Behind the end rim of a pump's PTFE bellows we need something for the drive plate's screws to pull against, so that the plate can stretch the bellows.

The rim is 100 mm across and 3 mm thick. Six M3 screws come through it on a 91 mm circle, the first 30 degrees from horizontal and the rest every 60 degrees, each inside a 3 mm steel spacer. On your side of the rim the neck is 81.8 mm across and only 4.6 mm long; then comes a fold 104 mm across, which swings up to 0.7 mm towards you. The other end of the bellows has a 109 mm flange. The worst pull is about 0.8 kN, when the suction line is blocked. It works in dry air and reverses some 180 times a minute. Plate stock is 3.42, 6.35 or 9.53 mm. Output is 800 pumps a year, two bellows in each.

The neck lies between a fold and a rim that are both wider than it, so the ring has to go on from the sides in two halves.

Of the stock plates only 3.42 mm fits the 4.6 mm neck. It leaves 1.18 mm to the fold, or 0.48 mm when that swings. It also gives an M3 thread about seven turns, so the screws go straight into the ring and no nuts are needed where no spanner reaches. The 0.8 kN is some 130 N a screw.

Each half has three tapped holes, at 30, 90 and 150 degrees, which keeps the split midway between screws. The ring runs from 84 to 99 mm: 1.1 mm clear of the neck, just inside the rim's edge, with 2 mm or more of metal beside each hole. The halves stop 0.15 mm short of the split line.

I laser-cut them from 304, then drill, tap, tumble and passivate.

The part in build123d (millimetres):

```python
"""Clamp half ring."""

from build123d import *

CLAMP_T = 3.42
RING_BORE = 84
RING_SPLIT = 0.3
PLATE_D = 99
CLAMP_PCD = 91
CLAMP_SCREWS = 6
UP = (Align.CENTER, Align.CENTER, Align.MIN)
CLAMP_HOLES = [tuple(p.position)[:2] for p in PolarLocations(CLAMP_PCD / 2, CLAMP_SCREWS, 30)]


def make_tube(d, inside, length):
    with BuildPart() as tube:
        Cylinder(d / 2, length, align=UP)
        Hole(inside / 2)
    return tube.part


def make_half_ring(d, thickness):
    with BuildPart() as ring:
        add(make_tube(d, RING_BORE, thickness))
        split(bisect_by=Plane.ZX.offset(RING_SPLIT / 2))
    return ring.part


with BuildPart() as ring:
    add(make_half_ring(PLATE_D, CLAMP_T))
    with Locations(CLAMP_HOLES[:CLAMP_SCREWS // 2]):
        Hole(3 / 2)

result = ring.part
```
